A robot's turret has an open cable tray behind its central hump. It needs a cover that keeps out spatter and comes off for service.

- Datum: turning axis; x is negative to the rear, y sideways.
- Opening: x -199 to -84, y ±134, cut into at the front by a round ledge of 114 mm radius. The hump inside the ledge has a radius of 101 mm at this height, and an unmilled lip round its foot stands 2 mm above the rim out to a radius of 104 mm.
- Flat rim: back to x -212, out to y ±148, forward to x -67. A 1 mm gasket lies on it.
- M4 threads: (-204, ±141), (-204, ±47), (-78, ±141), (-111, 0).
- Two motor leads leave upward at (-150, 118), in a grommet for a 25 mm hole.
- Someone may kneel on it: 300 N.
- 300 a year.

The rim is flat all round, so the lid can be flat too: one laser-cut sheet, tumbled to break its edges and painted.

Kneeling sets the thickness. Across the 115 mm opening, 300 N gives 300 × 115 / 4 = 8.6 N m. On a strip as wide as it is long, 2.5 mm sheet has 120 mm³, so the stress is 72 MPa. DC01 takes that without a lasting dent.

The outline runs from x -211 to -70 and to y ±147, so it overlaps the opening by 12 to 14 mm at the straight edges. The front has a notch of 105 mm radius. It clears the lip round the hump by 1 mm and still rests on 9 mm of the ledge. Seven 4.5 mm holes take the screws; the one at (-111, 0) holds the notch's edge down on the gasket. The 25 mm hole takes the grommet.

CAD program (CadQuery, mm):

```python
"""Tray lid."""

import math
import cadquery as cq


def polar(r, angle):
    return r * math.cos(math.radians(angle)), r * math.sin(math.radians(angle))


LID_BACK, LID_FRONT, LID_HALF, LID_THICK, LID_NOTCH = -211, -70, 147, 2.5, 105
LID_GROMMET, LID_MIDDLE_SCREW = (-150, 118), (-111, 0)
LID_SCREWS = [*((-204, y) for y in (-141, -47, 47, 141)), (-78, -141), (-78, 141), LID_MIDDLE_SCREW]
GROMMET_HOLE = 25

# The straight runs from the rounded lips (radius 4) into the round notch
lip_u, lip_v = LID_FRONT - 4, 88
lean = math.degrees(math.atan2(lip_v, -lip_u) - math.acos((4 + LID_NOTCH) / math.hypot(lip_u, lip_v)))
du, dv = polar(4, -lean)
run_x, run_y = lip_u + du, lip_v + dv
notch_x, notch_y = polar(LID_NOTCH, 180 - lean)

result = (
    cq.Workplane("XY")
    .moveTo(LID_BACK + 4, -LID_HALF)
    .lineTo(LID_FRONT - 6, -LID_HALF)
    .tangentArcPoint((LID_FRONT, 6 - LID_HALF), relative=False)
    .lineTo(LID_FRONT, -lip_v)
    .tangentArcPoint((run_x, -run_y), relative=False)
    .lineTo(notch_x, -notch_y)
    .threePointArc((-LID_NOTCH, 0), (notch_x, notch_y))
    .lineTo(run_x, run_y)
    .tangentArcPoint((LID_FRONT, lip_v), relative=False)
    .lineTo(LID_FRONT, LID_HALF - 6)
    .tangentArcPoint((LID_FRONT - 6, LID_HALF), relative=False)
    .lineTo(LID_BACK + 4, LID_HALF)
    .tangentArcPoint((LID_BACK, LID_HALF - 4), relative=False)
    .lineTo(LID_BACK, 4 - LID_HALF)
    .tangentArcPoint((LID_BACK + 4, -LID_HALF), relative=False)
    .close()
    .pushPoints(LID_SCREWS)
    .circle(4.5 / 2)
    .pushPoints([LID_GROMMET])
    .circle(GROMMET_HOLE / 2)
    .extrude(LID_THICK)
)
```
